We need the fixed end piece on which the idle end of a vacuum robot's brush roller runs. It comes out with the roller for cleaning.

Datum: the roller's end face, z pointing into the roller.

- A sealed ball bearing, 8 × 16 × 5, sits in the roller from z 0 to 5. Its inner ring is 10.6 across.
- The frame's end wall has its outer face at z −4 and is about 2 mm thick. A slot in it, 14.2 mm wide at its upper end and slightly wider at its mouth, is open downward. The piece slides in from below and must not turn. The slot's upper end lies 7.1 mm above the roller's axis. The guard that then snaps on under the frame has a rib that closes the slot 7.1 mm below the axis and holds the piece up.
- The roller's end is 20.2 mm across and spins at 1,200 rpm. Hair must be kept from the bearing.

In a jam the roller can push sideways with 13 N. The surroundings are dusty and sometimes damp. 50,000 a year.

Three diameters and a square in 9 mm of length suit a small moulding. Acetal slides easily in the frame's slot and does not swell in the damp.

The stub is 8.06 mm across and 5 mm long, a light press in the bearing's 8 mm bore. A 10 mm shoulder, 0.4 mm high, touches only the inner ring, so the outer one turns free. Behind it a 20 mm flange covers the bearing and nearly the whole end of the roller, leaving a 0.4 mm gap that little hair can enter.

The outer end is a 14 mm square, 2.4 mm long. It fills the slot and cannot turn, and the flange behind the wall keeps it from slipping outward.

A 4.4 mm hole from outside leaves walls of about 1.8 mm, so the stub stays round as it cools. In a jam, 13 N at 2.5 mm bends the hollow stub with less than 1 MPa.

The part in FreeCAD (millimetres):

```python
"""Roller cap."""

import FreeCAD as App
import Part
from FreeCAD import Vector
from math import radians, tan

DRAFT = 0.6
ROLLER_X = (-84.0, 70.0)
FRAME_X = (-88.0, 71.0)
BEARING_STUB = 8.06


def lean(height, draft=DRAFT):
    return abs(height) * tan(radians(draft))


def centred(width, length, r, z0, z1):
    box = Part.makeBox(width, length, z1 - z0, Vector(-width / 2, -length / 2, z0))
    uprights = [e for e in box.Edges if e.BoundBox.ZLength > (z1 - z0) / 2]
    return box.makeFillet(r, uprights)


def rod(d, z0, z1):
    return Part.makeCylinder(d / 2, z1 - z0, Vector(0, 0, z0))


def core(d, mouth, end):
    """Drafted round core, d across at the tip."""
    return Part.makeCone(d / 2 + lean(end - mouth), d / 2, end - mouth, Vector(0, 0, mouth))


def make_roller_cap():
    """z runs from the idle end of the roller inward."""
    out = FRAME_X[0] - ROLLER_X[0]
    cap = rod(20, out + 2.4, -0.4).multiFuse([
        centred(14, 14, 1, out, out + 2.4),
        rod(10, -0.4, 0),
        rod(BEARING_STUB, 0, 5),
    ]).removeSplitter()
    return cap.cut(core(4.4, out, 3.4))


result = make_roller_cap()
Part.show(result)
```
